Design the magnet body of a 24 V holding brake; 4,000 a year. Its front face attracts a steel armature, 37.4 mm outside and 10.8 mm bore, across a 0.15 mm gap.

It must house a coil of 1,650 turns of 0.2 mm wire, whose two 1.3 mm leads leave forward at the top. It also houses six springs, 2.8 mm across and 15.7 mm long when free, which are to push the armature with 109 N at about 5 N/mm each. Three M2 screws on a 33.5 mm circle, at 30°, 150° and 270°, hold the rest of the brake to the front.

The body slides into a 38 H8 bore and rests on a shoulder at its end. At the top, which is 90°, a groove in the bore, about 4 mm wide and 1.7 mm deep, takes the leads forward past the armature; it ends 12.5 mm behind the body's front face. Three M2.5 screws come from behind on a 33 mm circle, at 90°, 210° and 330°. A 9.5 mm shaft turns through it, and lining dust should not pass along that shaft. There are 24 mm of length.

The coil's copper is 52 mm². A window from 18.6 to 29 mm diameter and 19 mm deep gives 99 mm², enough for round wire and potting. Behind it 4 mm of steel remains; with 234 mm² at the inner pole's edge it carries that pole's 190 mm² without choking.

The outer pole is 4.5 mm wide, more than the flux needs, because it also takes the springs and the M2 threads. Each spring must give 18 N, so it is squeezed by 3.55 mm; 12 mm pockets plus the gap do that.

The outside is 37.94 mm, a close slide in the bore. The 10.2 mm centre leaves only 0.35 mm round the shaft, which holds dust back. A notch 5.5 mm wide lets the leads out at the top, into the bore's groove.

It is all round work but for the notch, so it is turned from 11SMnPb30, which is soft magnetically and cuts well, then the notch is milled, and the body is drilled, tapped and zinc plated.

The part in CadQuery (millimetres):

```python
"""Brake yoke. The pole faces, its front, lie on z = 0, and its top is toward +y; the wide outer pole takes the springs and the three M2 screws."""

import math
import cadquery as cq

M2 = 2
M25 = 2.5
LEAD_IN = 0.4
YOKE_D = 38
YOKE_BORE = 10.2
YOKE_L = 23
YOKE_PLAY = 0.06
WINDOW_IN = 18.6
WINDOW_OUT = 29
WINDOW_L = 19
LEAD_NOTCH_L = 8
LEAD_NOTCH_W = 5.5
POLE_CIRCLE, YOKE_CIRCLE, YOKE_THREAD, YOKE_ANGLES = 33.5, 33, 4, (90, 210, 330)
SPRINGS, SPRING_POCKET, SPRING_DEPTH = 6, 3, 12
SPACER_THREAD = 5
SPACER_ANGLES = (30, 150, 270)


def polar(radius, angle):
    return radius * math.cos(math.radians(angle)), radius * math.sin(math.radians(angle))


def on_circle(diameter, angles):
    return [polar(diameter / 2, a) for a in angles]


def ring(outside, bore, length):
    return cq.Workplane("XY").circle(outside / 2).circle(bore / 2).extrude(length)


def tapped_blind(part, plane, spots, d, pitch, depth):
    """Cuts blind threads, with their tap drills, into the part."""
    core, drilled = d - pitch, depth + 3 * pitch
    threads = cq.Workplane(plane).pushPoints(spots).circle(d / 2).extrude(-depth)
    drills = cq.Workplane(plane).pushPoints(spots).circle(core / 2).extrude(-drilled)
    return part.cut(threads).cut(drills)


SPRING_ANGLES = [360 / SPRINGS * k for k in range(SPRINGS)]

yoke = (
    ring(YOKE_D - YOKE_PLAY, YOKE_BORE, YOKE_L)
    .faces(">Z")
    .edges(cq.selectors.RadiusNthSelector(-1))
    .chamfer(LEAD_IN)
)
yoke = yoke.cut(ring(WINDOW_OUT, WINDOW_IN, WINDOW_L))
yoke = yoke.cut(
    cq.Workplane("XY")
    .box(LEAD_NOTCH_W, YOKE_D / 2, LEAD_NOTCH_L, centered=(True, False, False))
    .translate((0, (WINDOW_IN + WINDOW_OUT) / 4, 0))
)
yoke = yoke.cut(
    cq.Workplane("XY")
    .pushPoints(on_circle(POLE_CIRCLE, SPRING_ANGLES))
    .circle(SPRING_POCKET / 2)
    .extrude(SPRING_DEPTH)
)
front = cq.Plane(origin=(0, 0, 0), xDir=(-1, 0, 0), normal=(0, 0, -1))
back = cq.Plane(origin=(0, 0, YOKE_L), xDir=(1, 0, 0), normal=(0, 0, 1))
yoke = tapped_blind(yoke, front, on_circle(POLE_CIRCLE, SPACER_ANGLES), M2, 0.4, SPACER_THREAD)
yoke = tapped_blind(yoke, back, on_circle(YOKE_CIRCLE, YOKE_ANGLES), M25, 0.45, YOKE_THREAD)

result = yoke
```
